A transceiver module is held in its cage by one small rocker, which must stand a 90 N pull and then withdraw fully into the body when a wire crank presses on it. Take x rearward from the cage stop and z up from the body's underside. The cage's hole accepts a catch up to 2.65 mm long, 2.6 wide and 0.65 high, with its holding face 2.45 to 2.65 behind the stop. The rocker turns in notches 1.5 wide centred on x = -3.5, z = -0.2, in walls from y = 3.0 to 4.0 on each side; behind x = -1.5 its opening is 4.8 wide. The crank's underside starts to press at z = -0.2 and ends 0.51 lower, at x = -7.3. A spring tongue bears from above at x = -0.1, z = 1.2, and a fixed plate lies at z = 1.68. We need 200,000 a year.

The travel comes first. The crank acts 3.79 mm ahead of the pivot and the catch starts 6.05 behind it, so 0.51 at the toe lifts the post by 0.81. A post 0.6 high then ends 0.2 inside the body. The ridge under the spring rises to z = 1.64, just clear of the plate.

The post is 2.2 long and 2.5 wide, with a square face at x = 2.55 and a ramp to the rear that rides over the cage's tongue. The hole's whole 2.6 would be too wide: about 0.01 of nickel a side makes that 2.62, 0.02 over the limit, and casting scatter has no room at all. At 2.5 the post is 2.52 once plated, which leaves 0.08 for scatter. The 1.4 mm pins lie level with that face, so a pull hardly turns it.

At 90 N the section just behind the pins, 4.5 x 0.8, sees about 138 MPa, and the pins about 100 in bending. Zinc, taken to yield at 220, carries both. It is die cast, parted on the middle plane so that each pin stands in one die half, then tumbled and nickel plated.

The part in CadQuery (millimetres):

```python
"""Latch."""

import cadquery as cq

DRAFT = 0.5
PLAY = 0.1
HEIGHT = 8.55
FLOOR_END = -1.5
CHANNEL_W = 6
WIRE = 0.8
BAIL_Z = 0.2
PIVOT_X = -3.5
PIVOT_Z = -0.2
PIN_D = 1.4
LATCH_W, HUB_END, HUB_TOP, RIDGE_X, RIDGE_Z, TAIL_T, TOE_TIP, TOE_END, TOE_T = 4.5, -1.7, 0.8, -0.1, 1.2, 0.5, -7.9, -6.3, 0.6
POST_X, POST_L, POST_W, POST_H, POST_FLAT, POST_TIP = 2.55, 2.2, 2.5, 0.6, 0.9, 1  # POST_W: room for plating and scatter in the cage's hole
ARM_IN = 4.1
TOE_TOP = BAIL_Z - WIRE / 2


def pair(x0, x1, inner, outer):
    """A rectangle on each side of the middle, between two half widths."""
    x, y = (x0 + x1) / 2, (inner + outer) / 2
    return cq.Workplane("XY").pushPoints([(x, y), (x, -y)]).rect(x1 - x0, outer - inner)


def symmetric(*points):
    """A polygon mirrored about the x axis; its points run toward +x."""
    return [(x, -y) for x, y in points] + list(reversed(points))


tail, shoulder, keel = POST_X + POST_L, POST_X + POST_FLAT, PIVOT_Z - PIN_D / 2

# the toe rests on the wire, and the spring's tongue on the ridge
latch = (
    cq.Workplane("XZ")
    .polyline([
        (TOE_TIP, TOE_TOP), (TOE_TIP, TOE_TOP - TOE_T), (TOE_END, keel - PLAY), (PIVOT_X + PIN_D / 2, keel - PLAY),
        (PIVOT_X + PIN_D, 0), (tail, 0), (tail, TAIL_T), (RIDGE_X, RIDGE_Z), (FLOOR_END, HUB_TOP),
        (PIVOT_X - PIN_D / 2, HUB_TOP), (TOE_END, TOE_TOP),
    ])
    .close()
    .extrude(CHANNEL_W / 2 - PLAY, both=True, taper=DRAFT)
)
latch = latch.cut(pair(HUB_END, tail, LATCH_W / 2, CHANNEL_W).extrude(HEIGHT, both=True))

# pins in the line of pull, so that a pull doesn't turn the post out
pins = (
    cq.Workplane("XZ")
    .center(PIVOT_X, PIVOT_Z)
    .circle(PIN_D / 2)
    .extrude(ARM_IN - 1.5 * PLAY, both=True)
)

# post: a square holding face, and a ramp toward the rear
post = (
    cq.Workplane("XY", origin=(0, 0, PLAY))
    .polyline(symmetric((POST_X, POST_W / 2), (tail, POST_TIP / 2)))
    .close()
    .extrude(-POST_H - PLAY)
)
ramp = (
    cq.Workplane("XZ")
    .polyline([(shoulder, -POST_H), (tail, -POST_H), (tail, 0)])
    .close()
    .extrude(POST_W, both=True)
)

result = latch.union(pins).union(post.cut(ramp))
```
